- Top and front wall of a benchtop robot's base, between side and rear walls.
- Datum: bench level, at the middle of the rear wall's outside; x sideways, y forward.
- Side walls' inner faces: x ±243.5; rear wall's: y 1.5. Top at 147 mm, front at y 530, lower edge at 15 mm.
- Columns fill the rear corners, 33 x 118 mm.
- Supports below: M4 at x ±115, y 42 and 488.
- Cable tie mounts under the top, screwed on from above: M4 at x ±202, y 44.
- Guide blocks pass through the top, reaching x ±46 and 221 mm either way from y 265. Fixed end blocks 23 mm wide, one with a screw reached from above, stand out to 235 mm.
- Cover posts: x ±33, y 28 and 502.
- Buttons at x -215: 22 mm at y 298; 16 mm at y 402 and 445.
- In front, at 80 mm height: mains switch at x 190, nine-pin socket at x -150.
- The joined walls may lie 2 mm off.
- 300 a year.

Top and front wall are one sheet of 1.5 mm DC01 with a single fold, so the edge nearest the operator is round and has no seam. The sheet carries no guide, so walls that lie 2 mm off do no harm. The M4 holes over the supports are 5.2 mm wide and drilled in a jig after welding. The jig must take its sideways place from the slot for the guide blocks, not from the walls: the blocks then keep at least 1.4 of their 2 mm when the screws' play is used up.

The opening is two slots laid over each other. One, 96 x 456 mm, clears the guide blocks by 2 mm at each side and 7 mm at the ends. The other, 40 x 482 mm, goes on past the end blocks and leaves the screw open from above. A single slot at the full width and length would take away more of the sheet than the blocks need.

Notches of 31.5 x 116.5 mm take the columns. The cover's posts are pressed into 7.1 mm holes, and the panel holes are 0.3 mm over the buttons' size. The coat is powder.

The model, in CadQuery:

```python
"""Deck."""

import cadquery as cq


def grid(us, vs):
    return [(u, v) for v in vs for u in us]


def pair(half, middle=0):
    return (middle - half, middle + half)


CLEAR = {3: 3.4, 4: 4.5, 5: 5.5, 6: 6.6, 8: 9}  # ISO 273, medium
COARSE = {3: 3.8, 4: 5.2, 5: 6.4}  # in the covers, and in the shell, which is drilled in a jig after welding
STANDOFF_HOLE = {3: 4.2, 4: 7.1}
SHELL_T = 1.5
BEND_R = 1.5
WIDTH, DEPTH, SKIRT, DECK = 490, 530, 15, 147
COLUMN_W = 33
COLUMN_D = 118
HALF, MIDDLE = WIDTH / 2, DEPTH / 2
INSIDE = HALF - SHELL_T
DECK_SLOTS = ((96, 456), (40, 482))  # the narrow one lays the Y belt's jack screw open from above
HARNESS_SCREWS = grid(pair(202), [44])
Y_COVER_SCREWS = grid(pair(33), pair(237, MIDDLE))
PANEL_D = 16
STOP_D = 22
PANEL_PLAY = 0.3
BUTTON_X, STOP_Y, RESET_Y, START_Y = -215, 298, 402, 445
ROCKER, ROCKER_CUT = (190, 80), (19.2, 12.9)  # mains switch
PENDANT, PENDANT_CUT, PENDANT_SCREW = (-150, 80), (19, 11), 12.5  # DE-9 socket behind the wall; the plug's shell enters the cut-out
RISER_Y = pair(223, MIDDLE)
DECK_SCREW_X = pair(115)


def rounded_rects(points, width, height, radius):
    return cq.Sketch().push(points).rect(width, height).reset().vertices().fillet(radius)


outer_r = BEND_R + SHELL_T
deck = (
    cq.Workplane("YZ")
    .moveTo(DEPTH, SKIRT)
    .lineTo(DEPTH, DECK - outer_r)
    .tangentArcPoint((DEPTH - outer_r, DECK), relative=False)
    .lineTo(SHELL_T, DECK)
    .lineTo(SHELL_T, DECK - SHELL_T)
    .lineTo(DEPTH - outer_r, DECK - SHELL_T)
    .tangentArcPoint((DEPTH - SHELL_T, DECK - outer_r), relative=False)
    .lineTo(DEPTH - SHELL_T, SKIRT)
    .close()
    .extrude(INSIDE, both=True)
)

top = cq.Workplane("XY", origin=(0, 0, DECK))
columns = rounded_rects(grid(pair(HALF), [0]), 2 * COLUMN_W, 2 * COLUMN_D, BEND_R + SHELL_T)
deck = deck.cut(top.placeSketch(columns).extrude(-SHELL_T))
for slot in DECK_SLOTS:
    deck = deck.cut(top.placeSketch(rounded_rects([(0, MIDDLE)], *slot, 5)).extrude(-SHELL_T))
for points, diameter in (
    (Y_COVER_SCREWS, STANDOFF_HOLE[4]),
    (grid(DECK_SCREW_X, RISER_Y) + HARNESS_SCREWS, COARSE[4]),
    ([(BUTTON_X, STOP_Y)], STOP_D + PANEL_PLAY),
    ([(BUTTON_X, RESET_Y), (BUTTON_X, START_Y)], PANEL_D + PANEL_PLAY),
):
    deck = deck.cut(top.pushPoints(points).circle(diameter / 2).extrude(-SHELL_T))

front = cq.Workplane("XZ", origin=(0, DEPTH, 0))  # front wall
deck = (
    deck.cut(front.pushPoints([ROCKER]).rect(*ROCKER_CUT).extrude(SHELL_T))
    .cut(front.placeSketch(rounded_rects([PENDANT], *PENDANT_CUT, 2)).extrude(SHELL_T))
    .cut(
        front.pushPoints(grid(pair(PENDANT_SCREW, PENDANT[0]), [PENDANT[1]]))
        .circle(CLEAR[3] / 2)
        .extrude(SHELL_T)
    )
)

result = deck
```
